A log crane's boom is a steel tube, 200 mm high and 120 mm wide with 10 mm walls and 16 mm corner radii. It needs reinforcing where its lift cylinder pushes. Measured along the boom from its root pin, the tube starts at 240 mm and the cylinder's pin is at 530 mm. There the rated load bends the tube with about 50 kNm, and its top is in tension. Plates on both sides of the tube stand 8 mm above its top as far as 620 mm. The boom is loaded thousands of times a year, and 120 booms are built.

Unaided, the tube would see 50 kNm on a section modulus of about 296 cm³, or 169 MPa. Metal helps most on the outermost face, so I weld a flat strap of 6 mm S355 along the top. It brings the tube's top down to about 132 MPa, and as far as 600 mm it stays below the edges of the side plates.

The strap is 88 mm wide, exactly the flat between the tube's rounded corners, so it bears on the tube over its whole width. The fillet welds along its sides lie on the start of the corners, which fall away by only 0.8 mm over a 5 mm leg; the weld fills that. It starts at 245 mm, 5 mm inside the tube's end, to leave room for a weld across.

A strap that stopped square would load the tube suddenly at its end, which invites fatigue cracks. From 600 mm it therefore narrows to 29 mm at 720 mm, well past the cylinder's pin. The shape is laser-cut.

The part in build123d (millimetres):

```python
"""Boom strap."""

from collections import namedtuple
from math import acos, atan2, cos, degrees, hypot, radians, sin, tan
from build123d import *

Round = namedtuple("Round", "x y r")  # in an outline: an arc about this centre
Via = namedtuple("Via", "x y")  # in an outline: a point on the arc between two corners


def turned(point, angle, about=(0, 0)):
    """A point of a link that stands at that angle on its pivot."""
    c, s = cos(radians(angle)), sin(radians(angle))
    return about[0] + point[0] * c - point[1] * s, about[1] + point[0] * s + point[1] * c


def span(a, b):
    return hypot(b[0] - a[0], b[1] - a[1])


def heading(a, b):
    return degrees(atan2(b[1] - a[1], b[0] - a[0]))


BOOM_W = 120
BOOM_CORNER = 16
STRAP_FROM, STRAP_TAPER, STRAP_TO, STRAP_T = 245, 600, 720, 6


def outline(*nodes):
    """A face through corners (x, y) or (x, y, fillet), round Round centres and through Via points, listed anticlockwise."""
    stops = [n for n in nodes if not isinstance(n, Via)]
    vias = {id(a): b for a, b in zip(nodes, nodes[1:] + nodes[:1]) if isinstance(b, Via)}
    runs = []
    for a, b in zip(stops, stops[1:] + stops[:1]):
        ra, rb = (n.r if isinstance(n, Round) else 0 for n in (a, b))
        out = heading(a, b) - degrees(acos((ra - rb) / span(a, b)))
        runs.append([turned((ra, 0), out, a), turned((rb, 0), out, b), out + 90])
    with BuildSketch() as sketch:
        with BuildLine():
            for node, before, after in zip(stops, runs[-1:] + runs, runs):
                swing = (after[2] - before[2]) % 360
                if isinstance(node, Round):
                    ThreePointArc(before[1], turned((node.r, 0), before[2] - 90 + swing / 2, node), after[0])
                elif len(node) == 3:
                    swing = (swing + 180) % 360 - 180
                    back = node[2] * tan(radians(abs(swing) / 2))
                    before[1], after[0] = turned((-back, 0), before[2], node), turned((back, 0), after[2], node)
                    TangentArc(before[1], after[0], tangent=turned((1, 0), before[2]))
            for node, (start, end, _) in zip(stops, runs):
                ThreePointArc(start, tuple(vias[id(node)]), end) if id(node) in vias else Line(start, end)
        make_face()
    return sketch.sketch


half = BOOM_W / 2 - BOOM_CORNER
with BuildPart() as p:
    extrude(outline((STRAP_FROM, -half), (STRAP_TAPER, -half, 100), (STRAP_TO, -half / 3, 10), (STRAP_TO, half / 3, 10), (STRAP_TAPER, half, 100), (STRAP_FROM, half)), STRAP_T)

result = p.part
```
